On the lid of a laboratory centrifuge, this part is caught by the lock's hook, and must hold an estimated 4 kN if a rotor fails. The datum is the underside of the lid's steel plate, midway between two M5 threads that lie 23 mm apart across the machine, in a pocket of the lid's casting 39 mm wide, 21 mm from front to back and 3 mm deep: a hook 4 mm thick swings in sideways, 2 mm behind the datum, and pulls down on a face 29 mm below it, with its nose reaching 7 mm above that face. The part's lower end, 35 mm down, must also press a 3 mm switch plunger 9 mm in front and be able to land on a 2 mm thick stop 5.4 mm behind, and on its way it passes a deck slot 13 mm wide and 25 mm long from front to back, whose top is 9 mm down; spills may wet it, and 800 are made a year.

The hook pulls straight down between two screws, so I make a tee: a foot across the machine, and a blade that hangs from its middle. Each screw then takes half of the load. As the hook pulls 2 mm behind their line, the foot also levers on its front edge, 10 mm in front of them, which makes that half about 4 x 12 / 10 / 2 = 2.4 kN; an M5 screw holds this easily. It is milled from one piece of 303, which cuts well and does not rust when wetted.

The blade is 4 mm thick and 20 mm wide. Its width lets the lower end reach the switch in front and the stop behind, and still leaves 2.5 mm at each end of the deck slot.

The eye is 8 x 12 mm and centred on the hook, with 2 mm on either side of it. Below it remains a bar 5.9 mm deep. Taken as a beam with free ends, this bar bends with about 4,000 / 4 x (8 - 2) / (4 x 5.9² / 6) = 260 MPa, which is more than the 190 MPa or so from which annealed 303 may yield. Its ends are in fact held, which lowers the figure, but a pull test is needed.

The foot is 6 mm thick and stays 3 mm above the deck. Countersunk heads keep its underside clear.

CAD program (CadQuery, mm):

```python
"""Strike. A tee, so that the hook's pull runs between its two screws.

Drawn upside down: the origin is the datum under the lid's plate, z points down in the machine and y to its back.
"""

import cadquery as cq

STANDING = (True, True, False)
LID_Z = 322
LID_PLATE_Z = LID_Z + 3
STRIKE_Y, STRIKE_T, STRIKE_W, STRIKE_END, STRIKE_BAR = 138, 4, 20, 290, 6
STRIKE_FOOT, STRIKE_HOLE, STRIKE_ROOT, STRIKE_H = (38, STRIKE_W, 6), 11.5, 1, LID_PLATE_Z - STRIKE_END
HOOK_Y = 138
HOOK_T = 4
EYE = (8, 12, 2.2)  # width, height, corner
EYE_AT = (HOOK_Y + HOOK_T / 2 - STRIKE_Y, STRIKE_H - STRIKE_BAR - EYE[1] / 2 + 0.1)

root = cq.selectors.BoxSelector(
    (-STRIKE_T, -1, STRIKE_FOOT[2] - 1), (STRIKE_T, 1, STRIKE_FOOT[2] + 1)
)
eye = (
    cq.Workplane("YZ")
    .center(*EYE_AT)
    .rect(EYE[0], EYE[1])
    .extrude(STRIKE_T, both=True)
    .edges("|X")
    .fillet(EYE[2])
)

strike = (
    cq.Workplane("XY")
    .box(*STRIKE_FOOT, centered=STANDING)
    .union(cq.Workplane("XY").box(STRIKE_T, STRIKE_W, STRIKE_H, centered=STANDING))
    .edges("|Y")
    .edges(root)
    .fillet(STRIKE_ROOT)
    .cut(eye)
    .copyWorkplane(cq.Workplane("XY", origin=(0, 0, STRIKE_FOOT[2])))
    .pushPoints([(x, 0) for x in (-STRIKE_HOLE, STRIKE_HOLE)])
    .cskHole(5.5, 11.2, 90)
)

result = strike
```
